The idler of a truck gear pump is turned by the drive gear and carries oil round its bore at 200 bar. Its mate, 50.8 mm away, has ten teeth of module 5, a 25 degree pressure angle and a profile shift of 0.1, and passes on about 180 N m. The housing bore is 61.1. Taking the front thrust plate's face as zero, the rear plate's face is at 66.5; both plates have 36 bores. Roller bearings of 35.03 bore lie from -36 to -6 and from 72.5 to 102.5, with a 35.06 sealing ring from 102.5 to 108.5. The blind bores end at -39.5 and 112. The side load is 69 kN, shared by the two bearings. Pumped oil is the only lubricant. Plan for 3,000 a year.

The rollers run straight on the journals, so these must be as hard as a bearing ring. That and the tooth load lead to 20MnCr5, forged, hobbed, case-hardened and ground.

Ten teeth match the mate. With a 25 degree angle and 0.1 shift the limit for undercutting is 2 × 0.9 / sin²25° = 10.1 teeth, so the roots stay almost whole. The outside is 61, which leaves 0.05 to the bore, and the 66.4 width leaves 0.1 between the plates.

The journals are 34.99. The front one is 37 long, enough to pass right through its bearing; the rear one is 43, to reach through the sealing ring as well. Both stop about 2.5 short of the blind ends. Undercuts to 33 beside the gear faces give the grinding wheel room, and centre holes at both ends hold the shaft for turning and grinding.

The model, in FreeCAD:

```python
"""Idler gear."""

import FreeCAD as App
import Part
from FreeCAD import Vector
from math import acos, cos, pi, radians, sin, tan

MODULE, TEETH, PRESSURE_ANGLE, SHIFT, BACKLASH, GEAR_W = 5, 10, 25, 0.1, 0.15, 66.4
GEAR_D = MODULE * (TEETH + 2 + 2 * SHIFT)
JOURNAL_D, JOURNAL_L, IDLER_JOURNAL_L, UNDERCUT_D, UNDERCUT_W, UNDERCUT_R = 34.99, 43, 37, 33, 4, 1.5
CENTRE_D = 8


def rod(d, start, end):
    return Part.makeCylinder(d / 2, abs(end - start), Vector(0, 0, min(start, end)))


def rims(part, *circles):
    """The round edges of a turned piece that lie at (diameter, z)."""
    return [e for e in part.Edges if isinstance(e.Curve, Part.Circle)
            and any(abs(2 * e.Curve.Radius - d) + abs(e.Curve.Center.z - z) < 1e-3 for d, z in circles)]


def tooth_gap(module, teeth, angle, root_d, tip_d, backlash, shift=0):
    """The gap between two involute teeth, along X."""
    pitch_r, alpha = module * teeth / 2, radians(angle)
    base_r, tip_r = pitch_r * cos(alpha), tip_d / 2 + 0.3
    first = max(base_r, root_d / 2)
    flank = []
    for k in range(8):
        r = first + (tip_r - first) * (k / 7) ** 1.5
        roll = acos(base_r / r)
        half = (pi / 2 - 2 * shift * tan(alpha)) / teeth + backlash / 2 / pitch_r - (tan(alpha) - alpha) + tan(roll) - roll
        flank.append(Vector(r * cos(half), r * sin(half), 0))
    spline = Part.BSplineCurve()
    spline.interpolate(flank)
    corner = Vector(tip_r, flank[-1].y, 0)
    side = [spline.toShape(), Part.LineSegment(flank[-1], corner).toShape()]
    foot = flank[0]
    if first > root_d / 2:
        foot = Vector(root_d / 2 * cos(radians(2)), root_d / 2 * sin(radians(2)), 0)
        # the arc leaves the flank radially and ends on the root circle
        inward = flank[0] * (-1 / flank[0].Length)
        chord = foot - flank[0]
        along = chord * (1 / chord.Length)
        middle = flank[0] + (inward + along) * (chord.Length / 2 / (1 + inward.dot(along)))
        side = [Part.Arc(foot, middle, flank[0]).toShape()] + side
    tip = Part.LineSegment(corner, Vector(corner.x, -corner.y, 0)).toShape()
    other_side = [e.mirror(Vector(0, 0, 0), Vector(0, 1, 0)) for e in reversed(side)]
    root = Part.Arc(Vector(foot.x, -foot.y, 0), Vector(root_d / 2, 0, 0), foot).toShape()
    return Part.Face(Part.Wire(side + [tip] + other_side + [root]))


def undercut(start, end):
    """The ring that cuts the rounded groove beside the gear."""
    ring = rod(UNDERCUT_D + 2 * UNDERCUT_W, start, end).cut(rod(UNDERCUT_D, start, end))
    return ring.makeFillet(UNDERCUT_R, [e for e in ring.Edges if isinstance(e.Curve, Part.Circle)])


def gear_shaft(front):
    """A gear with its journals; Z = 0 is the gear's front face."""
    rear, gap = GEAR_W + JOURNAL_L, tooth_gap(MODULE, TEETH, PRESSURE_ANGLE, GEAR_D - 4.5 * MODULE, GEAR_D, BACKLASH, SHIFT)
    cutter = gap.extrude(Vector(0, 0, GEAR_W))
    gear = rod(GEAR_D, 0, GEAR_W).cut(
        [cutter.rotated(Vector(0, 0, 0), Vector(0, 0, 1), (180 + 360 * k) / TEETH) for k in range(TEETH)])
    for face, way, end in ((0, -1, front), (GEAR_W, 1, rear)):
        journal = rod(JOURNAL_D, face, end).cut(undercut(face, face + way * UNDERCUT_W))
        gear = gear.fuse(journal)
    gear = gear.removeSplitter()
    gear = gear.makeChamfer(1, rims(gear, (JOURNAL_D, rear)))
    return centre_hole(gear, rear, -1)


def centre_hole(part, z, way):
    return part.cut(Part.makeCone(CENTRE_D / 2, 0, CENTRE_D / 2 / tan(radians(30)), Vector(0, 0, z), Vector(0, 0, way)))


gear = gear_shaft(-IDLER_JOURNAL_L)
gear = gear.makeChamfer(1, rims(gear, (JOURNAL_D, -IDLER_JOURNAL_L)))
gear = centre_hole(gear, -IDLER_JOURNAL_L, 1)

result = gear
Part.show(result)
```
